- Closes the right side of a humanoid robot's chest round the shoulder drive. Datum: the shoulder axis, on the outer face of the trunk's side plate.
- The drive is a drum 108 mm across that stands 52 out. Further out, the arm carries a second drive, 78 across.
- The cover must come off with the arm and its cable in place.
- The cable, 6 mm thick, leaves 4 ahead of the axis and 87 below, through a grommet for a 14 mm hole.
- M3 threads in the plate: 12 behind / 215 below, 40 ahead / 81 below, 58 behind / 81 below, 47 behind / 47 above.
- A lifting eye on the plate, 34 behind and 83 above, takes a shackle.
- Chest and back covers adjoin in front and behind.
- With the arm rolled in, keep within 50 of the plate at chest height and 30 at the lower edge.
- Ten a year.

Removal with the arm on shapes this cover. The hole round the drum is 110 mm, 1 mm clear all round, and opens to the front through a mouth 82 high, which passes the arm's 78 mm drive. A 7 mm slit joins the grommet's hole to the drum's, so the 6 mm cable slips out as well. The cover moves outward, then back.

It is powder-printed in PA12 and painted: a bowed skin with a 2.5 mm wall and a roof, open toward the plate, in front, behind and below. No tooling is needed for ten a year. It stands 40 out at chest height and about 15 at its lower edge, inside the arm's limits.

Its front and rear edges follow those of the neighbouring covers, seen from the side at most about 5 mm away.

Four pillars, 10 across, stand on the plate. The M3 heads sit at their bottom, on 10 mm of nylon, so short screws do and the heads are hidden. The top is cut back round the lifting eye, 15 out and 20 to each side, for the shackle.

The part in CadQuery (millimetres):

```python
"""Flank right, drawn as the left one and then mirrored. The origin is the robot's middle at the height of its hips, with the front toward -y and z up; the brief's datum lies at (-87, 26, 601)."""

import math
import cadquery as cq

SHOULDER_Y = 26
SHOULDER_Z = 601
CLEARANCE = 3.4
COUNTERBORE = 6.5
BOSS = 10
COVER_WALL = 2.5
MEDIUM_D = 108          # the shoulder drive's outside diameter
SIDE_X = 87
SIDE_TOP = 662


def rounded(outline, points):
    """A polygon of (x, y) or (x, y, corner radius), drawn on a workplane."""
    corners = [cq.Vector(*p[:2]) for p in points]
    for k, (p, at) in enumerate(zip(points, corners)):
        r = p[2] if len(p) > 2 else 0
        a, b = (corners[k - 1] - at).normalized(), (corners[(k + 1) % len(points)] - at).normalized()
        half = math.acos(a.dot(b)) / 2
        back = r / math.tan(half)
        start = at + a * back
        outline = outline.lineTo(start.x, start.y) if k else outline.moveTo(start.x, start.y)
        if r:
            middle = at + (a + b).normalized() * (r / math.sin(half) - r)
            outline = outline.threePointArc(middle.toTuple(), (at + b * back).toTuple())
    return outline.close()


def evenly(rows, step):
    """Rows at even steps, on curves that pass through the given ones and never overshoot them."""
    gaps = [math.hypot(b[0] - a[0], max(abs(v - u) for u, v in zip(a[1:5], b[1:5]))) for a, b in zip(rows, rows[1:])]
    rates = [[(v - u) / h for u, v in zip(a, b)] for a, b, h in zip(rows, rows[1:], gaps)]
    slopes = [rates[0], *([2 * p * q / (p + q) if p * q > 0 else 0 for p, q in zip(a, b)] for a, b in zip(rates, rates[1:])), rates[-1]]
    out, count = [], max(round(sum(gaps) / step), 4)
    for i in range(count + 1):
        s, k = i * sum(gaps) / count, 0
        while k < len(gaps) - 1 and s > gaps[k]:
            s, k = s - gaps[k], k + 1
        t, h = s / gaps[k], gaps[k]
        out.append([(1 + 2 * t) * (1 - t) ** 2 * a + t * (1 - t) ** 2 * h * p + t * t * (3 - 2 * t) * b + t * t * (t - 1) * h * q
                    for a, b, p, q in zip(rows[k], rows[k + 1], slopes[k], slopes[k + 1])])
    return out


def skin(rows, wall=0.0, ends=(-1, -1), step=16):
    """A body lofted along z through bevelled sections (z, x0, x1, y0, y1, front bevel in x and y, rear bevel in x and y, corner radius).
    With wall: the room inside it; ends: how far the room stops short of the first and last row (negative: it runs out)."""
    line = evenly(rows, step)
    if wall:
        for end, beside, short in ((0, 1, ends[0]), (-1, -2, ends[1])):
            gap = abs(line[beside][0] - line[end][0])
            line[end] = [u + short / gap * (v - u) for u, v in zip(line[end], line[beside])]
    wires = []
    for k, (z, *sides, fx, fy, bx, by, r) in enumerate(line):
        a, b = line[max(k - 1, 0)], line[min(k + 1, len(line) - 1)]
        x0, x1, y0, y1 = (v + (-1) ** i * wall * min(math.hypot(1, (b[i + 1] - a[i + 1]) / (b[0] - a[0])), 2) for i, v in enumerate(sides))
        fx, fy, bx, by = (v * (1 - 0.55 * wall / max(w, v)) for v, w in ((fx, fy), (fy, fx), (bx, by), (by, bx)))
        corners = [(x0, y0 + fy), (x0 + fx, y0), (x1 - fx, y0), (x1, y0 + fy), (x1, y1 - by), (x1 - bx, y1), (x0 + bx, y1), (x0, y1 - by)]
        wires.append(rounded(cq.Workplane("XY", origin=(0, 0, z)), [(*c, max(r - wall, 1)) for c in corners]).val())
    return cq.Workplane(obj=cq.Solid.makeLoft(wires))


EYE_AT = (60, 684)
SHACKLE_ROOM = (102, 20)
FLANK_BOLTS = [(38, 386), (-14, 520), (84, 520), (73, 648)]
FLANK_GRIP = 10
FLANK_ROWS = [(334, 0, 102, -60, 140, 5, 5, 5, 5, 4), (440, 0, 118, -60, 140, 5, 5, 5, 5, 4), (560, 0, 127, -60, 140, 5, 5, 5, 5, 4), (640, 0, 127, -60, 140, 5, 5, 5, 5, 4),
              (664, 0, 122, -60, 140, 5, 5, 5, 5, 4), (678, 0, 108, -60, 140, 5, 5, 5, 5, 4)]
GROMMET_AT, GROMMET_GROOVE = (123.8, 22, 514), 14
FLANK_MOUTH, FLANK_SLIT = 82, 7  # open to the front, and above the grommet: it comes off outward and then back, with the arm and its cable in place
FLANK_SIDE = [(-4, 320), (78, 320), (110, 470, 80), (110, 700), (0, 700), (0, 672), (-20, 664, 6), (-20, 560, 80), (-27, 440, 80)]


def make_flank_left():
    """The black side of the torso, round the shoulder drive."""
    side = cq.Workplane("YZ", origin=(SIDE_X, 0, 0))
    bosses = side.pushPoints(FLANK_BOLTS).circle(BOSS / 2).extrude(FLANK_GRIP + 50)
    room = skin(FLANK_ROWS, COVER_WALL, (-1, COVER_WALL)).cut(bosses)
    outline = rounded(cq.Workplane("YZ", origin=(SIDE_X, 0, 0)), FLANK_SIDE).extrude(150 - SIDE_X)
    part = skin(FLANK_ROWS).cut(room).intersect(outline)

    # the shoulder drive and the way out to the front
    drive = cq.Workplane("YZ", origin=(80, SHOULDER_Y, SHOULDER_Z)).circle(MEDIUM_D / 2 + 1).extrude(70)
    mouth = cq.Workplane("XY", origin=(80, -60, SHOULDER_Z - FLANK_MOUTH / 2)).box(70, SHOULDER_Y + 60, FLANK_MOUTH, centered=False)
    part = part.cut(drive).cut(mouth)

    # the shackle's room
    shackle = (
        cq.Workplane("XY", origin=(80, EYE_AT[0] - SHACKLE_ROOM[1], SIDE_TOP + 6))
        .box(SHACKLE_ROOM[0] - 80, 2 * SHACKLE_ROOM[1], 700 - SIDE_TOP - 6, centered=False)
        .edges("|Z")
        .fillet(4)
    )
    part = part.cut(shackle)

    # the grommet and the slit above it
    _, y, z = GROMMET_AT
    slit = cq.Workplane("YZ", origin=(80, y, (z + SHOULDER_Z) / 2)).slot2D(SHOULDER_Z - z + FLANK_SLIT, FLANK_SLIT, 90).extrude(70)
    grommet = cq.Workplane(cq.Plane(GROMMET_AT, (0, 1, 0), (1, 0, -0.075))).circle(GROMMET_GROOVE / 2).extrude(5, both=True)
    part = part.cut(slit).cut(grommet)

    # clearance holes, counterbored from outside
    holes = cq.Workplane("YZ", origin=(SIDE_X, 0, 0)).pushPoints(FLANK_BOLTS).circle(CLEARANCE / 2).extrude(FLANK_GRIP)
    heads = cq.Workplane("YZ", origin=(SIDE_X + FLANK_GRIP, 0, 0)).pushPoints(FLANK_BOLTS).circle(COUNTERBORE / 2).extrude(50)
    return part.cut(holes).cut(heads)


result = make_flank_left().mirror("YZ")
```
